A robot's helmet has a wide window, closed by a thin clear pane that follows the shell. This part carries the pane and holds it to the helmet, and must come off for access to the camera behind. Heights count from the helmet's rim, depths from the head's tilt axis. The shell is a rounded oval: at heights 39, 69, 99 and 129 its half width is 94, 97, 97 and 92 mm, and its front lies 144, 145, 142 and 133 mm forward. The pane stands 0.1 mm proud of the shell. Its top edge is at height 127.5 and its rear edges are 43.5 mm forward. Its lower edge rises from height 44 at the front, through 51 at 107 mm forward, to 93 at the rear edges. It sits in the window with 0.5 mm of room all round. On each temple, 20 mm forward at height 117, the helmet has a 12 mm boss with an M4 insert, ending 96 mm from the middle. A ridge on the brow begins at height 149. It carries only its own weight and the pane's. One a year.

A band that follows a doubly curved shell at an even distance suits printing in nylon powder; for a single piece any mould is out of the question. PA12 is also springy enough to open a little as the frame slides on over the temples.

The band is 1.5 mm thick and lies 0.2 mm off the shell, which leaves 0.1 mm for glue over the pane. Its opening is 3.5 mm smaller than the pane all round, and that lap is the glued joint.

Below, the rim is 9 mm wide. Above the pane it widens to a brow of about 22 mm, which ends near height 146, just under the helmet's ridge. At the temples the band runs back past the screws. Each has a 16 mm pad with a flat outer face 99 mm from the middle, a 4.5 mm hole, and a 13 mm recess that fits over the helmet's boss. Two screws therefore hold the frame and release it. They lie on one line and would let it turn about that; the pane's edge in the window stops it after about 0.5 mm.

CAD program (build123d, mm):

```python
"""Visor frame."""

import functools
import math
from build123d import *

CLEARANCE = {2: 2.4, 3: 3.4, 4: 4.5, 5: 5.5, 6: 6.6}  # ISO 273 medium
VISOR_T = 1.5
HELMET = [(0, 79, -129, 67), (16, 87, -137, 76), (39, 94, -144, 85), (69, 97, -145, 91), (99, 97, -142, 93), (129, 92, -133, 88),
          (154, 81, -118, 75), (174, 65, -100, 56), (189, 46, -78, 33), (198, 26, -54, 7), (202, 6, -31, -17)]  # above the rim, half width, front, back
VISOR = [(-170, 34), (-105, 46), (-35, 92), (-4, 100), (-4, 134), (-35, 144), (-170, 146)]  # seen from the side, above the rim
VISOR_RIM = 9
VISOR_BROW = 13
VISOR_END = -38
VISOR_PIVOT = (-20, 117)
VISOR_HALF = 99
X = Vector(1, 0, 0)
DOWN = (Align.CENTER, Align.CENTER, Align.MAX)


def polar(r, angle):
    return Vector(r * math.cos(math.radians(angle)), r * math.sin(math.radians(angle)))


def around(*circles):
    """The face that a string drawn anticlockwise round circles (x, y, r) encloses; r 0 is a corner, r < 0 a hollow blend."""
    normals = []
    for a, b in zip(circles, circles[1:] + circles[:1]):
        dx, dy = b[0] - a[0], b[1] - a[1]
        normals.append(math.degrees(math.atan2(dy, dx) - math.acos(round((a[2] - b[2]) / math.hypot(dx, dy), 12))))
    edges = []
    for k, (x, y, r) in enumerate(circles):
        before, after, (u, v, s) = normals[k - 1], normals[k], circles[(k + 1) % len(circles)]
        turn = (after - before) % 360 if r > 0 else -((before - after) % 360)
        if r:
            edges.append(Edge.make_three_point_arc(*(Vector(x, y) + polar(r, before + turn * f) for f in (0, 0.5, 1))))
        start, end = Vector(x, y) + polar(r, after), Vector(u, v) + polar(s, after)
        if (end - start).length > 0.001:
            edges.append(Edge.make_line(start, end))
    return Face(Wire(edges))


def outline(*corners):
    """A polygon through corners (x, y) or (x, y, fillet radius), anticlockwise."""
    circles = []
    for k, c in enumerate(corners):
        p, r = Vector(*c[:2]), c[2] if len(c) > 2 else 0
        a, b = ((Vector(*corners[j][:2]) - p).normalized() for j in (k - 1, (k + 1) % len(corners)))
        centre = p + (a + b).normalized() * (r / math.sin(math.radians(a.get_angle(b)) / 2))
        circles.append((centre.X, centre.Y, math.copysign(r, b.cross(a).Z)))
    return around(*circles)


def on(way, *points):
    """Places on a face that looks along way."""
    return Locations(*[Plane(p, z_dir=way).location for p in points])


def hole(d, depth):
    Cylinder(d / 2, depth, align=DOWN, mode=Mode.SUBTRACT)


@functools.cache
def helmet_body(inset):
    """The helmet's outer shape, or what lies so far under it; z counts from the rim."""
    sections = []
    for k, (z, half, front, back) in enumerate(HELMET):
        below, above = HELMET[max(k - 1, 0)], HELMET[min(k + 1, len(HELMET) - 1)]
        slope = math.atan2(below[1] - above[1], above[0] - below[0]) if k else 0
        side, mid = inset * math.cos(slope), (front + back) / 2
        height = z - inset * math.sin(slope) - (inset > 0 and not k)
        points = [(((half - side) * math.cos(t)) * (1 + 0.05 * math.sin(t)), mid + ((back - front) / 2 - side) * math.sin(t), height) for t in (j * math.pi / 8 + math.pi / 2 for j in range(16))]
        sections.append(Wire([Edge.make_spline([Vector(p) for p in points], periodic=True, parameters=list(range(17)))]))
    return Solid.make_loft(sections)


def visor_zone(inset):
    face = outline(*[(y, z, 14) for y, z in VISOR])
    return Solid.extrude(Plane.YZ.offset(-120) * (offset(face, -inset, mode=Mode.PRIVATE).face() if inset else face), X * 240)


VISOR_SEAT = VISOR_HALF - 3  # where visor and helmet meet at the pivots


def visor_window(inset):
    return visor_zone(inset) & Solid.make_box(240, 200, VISOR[-1][1] - VISOR_BROW - inset, Plane((-120, VISOR_END - inset - 200, 0)))


with BuildPart() as frame:
    add(((helmet_body(-VISOR_T - 0.2) - helmet_body(-0.2)) & visor_zone(0)) - visor_window(VISOR_RIM))
    for s in (-1, 1):
        with on(X * s, (s * VISOR_HALF, *VISOR_PIVOT)):
            Cylinder(8, VISOR_HALF - VISOR_SEAT, align=DOWN)
            hole(CLEARANCE[4], 10)
            with Locations((0, 0, VISOR_SEAT - VISOR_HALF)):
                hole(13, 5)

result = frame.part
```
